At a sailboat's masthead, a wind vane and a set of cups turn at opposite ends of one plastic housing, and each needs a holder for its bearings; that makes two a year. The housing is 32 mm outside and 24.4 mm in the bore, with a hole for an M3 screw in its side, 6 mm in from the end. Two ball bearings, 4 × 13 × 5 mm, lie 8 to 18 mm beyond that end. The rotor's hub bears on the outer one through a 6.6 mm boss; its underside is 23.5 mm out, and the vane's has a skirt of 21 mm bore that comes back to 12 mm. The cups hang below and their hub has no skirt; there the housing has one, of 33 mm bore, that reaches 26 mm past its end. Side load is only about 2 N in a 20 m/s wind, but friction must stay low in rain and salt spray.

Low friction asks for two bearings in line and dry. The holder is turned from 6061-T6, with spigot and bearing seat in one chucking, then black anodised.

The bearings go in from the housing's side, up to a shoulder 18 mm out. The seat is 13.03 mm, so they are bonded with retaining compound and not squeezed by a press fit. Beyond the shoulder an 11 mm opening clears the hub's boss.

Against rain, the bearings stand in an 18 mm nose that rises to 22 mm. The vane's skirt laps it by 10 mm with 1.5 mm of air all round, so water would have to climb to get in. At the cups' end the nose hangs inside the housing's skirt, which reaches 4 mm past it and lets the water drip clear.

A 24.2 mm spigot, 12 mm long, slides into the housing, and a 32 mm flange closes its end, 0.5 mm clear of the lower skirt all round. One M3 thread in the spigot's side holds it, so the head comes out for service.

CAD program (OpenSCAD, mm):

```openscad
// Bearing cartridge. Holds two 624 bearings, bonded with retaining compound.

$fn = 96;

SENSOR_D = 24;
NOSE_TOP = 22;
BEARING_Z = [8, 13];
HEAD_SCREW = [0, 16, -6];  // holds each cartridge

spigot = SENSOR_D + 0.2;
seat = BEARING_Z[1] + 5;

// A turned piece, from its diameters and their heights.
module turned(steps) {
    rotate_extrude()
        polygon([for (s = steps) [s[0] / 2, s[1]]]);
}

module cartridge() {
    difference() {
        turned([
            [14, -12], [spigot - 1, -12], [spigot, -11.5], [spigot, 0],
            [32, 0], [32, 3], [30, 4], [18, 4],
            [18, NOSE_TOP - 0.5], [17, NOSE_TOP],
            [11, NOSE_TOP], [11, seat], [13.03, seat], [13.03, -11.5]
        ]);
        translate(HEAD_SCREW)
            rotate([90, 0, 0])
                cylinder(r = 1.5, h = 12);  // M3
    }
}

cartridge();
```
